- Hangs from two sleeves and holds a pair of claws round a crane rail. Datum: middle of its lower edge.
- Sleeves: 34.8 mm spigots pass through it at ±36 mm, 68 mm up. Their shoulders are 37 mm across and are joined to it all round.
- Claws: one on each face, up to 32 mm high. Two M10 screws pass through at ±15 mm, 10 mm up. Two 8 mm dowels are held at ±22 mm, 22 mm up.
- Frame: end plates at ±62.5 mm, not to be touched.
- Rail: its top runs 4.3 mm below the datum, with steps up to 2 mm.
- Earthquake load: 20 kN down, all on one claw, 22.5 mm from the plate's mid-thickness; and 10 kN across the faces, outward on the same claw, acting 18 mm below the datum.
- Demand: 250 a year, indoors.

The blow across the faces decides the thickness. From 18 mm below the edge to the sleeves' underside is 67 mm, so the moment is 670 N·m. A 120 × 16 mm section takes that at 131 MPa. At 10 mm it would be 335 MPa, close to S355's yield. The pull down makes 450 N·m, or 98 MPa at 16 mm with its direct tension, and bends the plate the other way.

The length of 120 mm clears the end plates by 2.5 mm each. It leaves 5.5 mm outside each sleeve's shoulder, enough for a 4 mm fillet weld. The plate ends 30 mm above the sleeves' axes, with 15 mm corner radii, so 12.5 mm remains over each eye.

The outline is laser-cut. The 35 mm eyes, 11 mm screw holes and 7.98 mm press seats for the dowels are machined in one set-up, so that the claws stand true to the sleeves. The lower corners are chamfered by 3 mm to meet steps in the rail.

CAD program (CadQuery, mm):

```python
"""Hanger. Hangs from the sleeves and spaces the claws. The origin is the middle of its lower edge."""

import cadquery as cq

BODY_Z = 135
ROD_PITCH = 72
ROD_RISE = 31
ROD_Z = BODY_Z + ROD_RISE
LEAD_IN = 0.5
HANGER_LENGTH = 120
HANGER_EYE = 35
HANGER_THICKNESS = 16
HANGER_Z = 98
HANGER_CROWN = 30  # above the sleeves' axes
HANGER_CROWN_R = 15
HANGER_LEAD = 3
SCREW_PITCH = 30
SCREW_RISE = 10
SCREW_HOLE = 11
DOWEL_PITCH = 44
DOWEL_RISE = 22
DOWEL_SEAT = 7.98  # reamed under size for a press fit


def pair(pitch, y=0):
    """Two places, a pitch apart along X."""
    return [(-pitch / 2, y), (pitch / 2, y)]


eye_rise = ROD_Z - HANGER_Z
hanger = (
    cq.Workplane("XY")
    .box(HANGER_LENGTH, eye_rise + HANGER_CROWN, HANGER_THICKNESS, centered=(True, False, False))
    .edges("|Z and >Y")
    .fillet(HANGER_CROWN_R)
    .edges("|Z and <Y")
    .chamfer(HANGER_LEAD)
)
for places, d in ((pair(ROD_PITCH, eye_rise), HANGER_EYE), (pair(SCREW_PITCH, SCREW_RISE), SCREW_HOLE), (pair(DOWEL_PITCH, DOWEL_RISE), DOWEL_SEAT)):
    hanger = (
        hanger.faces(">Z")
        .workplane(origin=(0, 0, HANGER_THICKNESS))
        .pushPoints(places)
        .cskHole(d, d + 2 * LEAD_IN, 90)
    )

result = hanger
```
